An engine stands on L-shaped feet folded from 6 mm steel, and each needs a stiffening rib in its inner corner. Datum: the axis of the rubber mount's stud, and the underside of the sole.

The sole is 110 mm wide, with its upper face at 6 mm. The upright's inner face is 124 mm from the stud axis, and the upright ends 315 mm up. The fold has an inside radius of 8 mm. The engine's pad backs the upright from 205 mm upward. Bolts pass through it 85 mm either side of the middle.

The stud's M12 nut, 27 mm across its flange, sits on the sole and is tightened from above with a socket. The mount pushes up with as much as 2,900 N. The foot stands outdoors under a ventilated cover. Two feet a set make 1,200 ribs a year.

Alone, the folded foot would fail: 2,900 N × 124 mm on a 110 × 6 mm section gives 545 MPa, and S235 yields at 235.

The rib is a flat 8 mm plate of S235, laser cut and welded into the middle of the corner. It runs 100 mm along the sole and stops 24 mm short of the stud axis, which leaves room for the socket. It rises to 300 mm, well past the lower edge of the engine's pad, so the moment reaches the backed part of the upright.

The outer edge tapers. Level with the pad's lower edge the rib is still 47.7 mm deep. Carrying the whole moment by itself there, it sees 118 MPa.

The inner corner is cut off by 14 mm each way, to clear the bend and keep the welds off it.

The model, in FreeCAD:

```python
"""Engine foot gusset."""

import FreeCAD as App
import Part
from FreeCAD import Vector

FRONT_MOUNT = (1470, 275)
FOOT_T = 6
PAD_Y = 145
FOOT_FACE = PAD_Y - FRONT_MOUNT[1]
FOOT_H = 315
GUSSET_T = 8

wall, toe, top, heel = FOOT_FACE + FOOT_T, -24, FOOT_H - 15, 14
points = [(wall + heel, FOOT_T), (toe, FOOT_T), (toe, FOOT_T + 20), (wall + 20, top), (wall, top), (wall, FOOT_T + heel)]
outline = Part.makePolygon([Vector(-GUSSET_T / 2, y, z) for y, z in [*points, points[0]]])

result = Part.Face(outline).extrude(Vector(GUSSET_T, 0, 0))
Part.show(result)
```
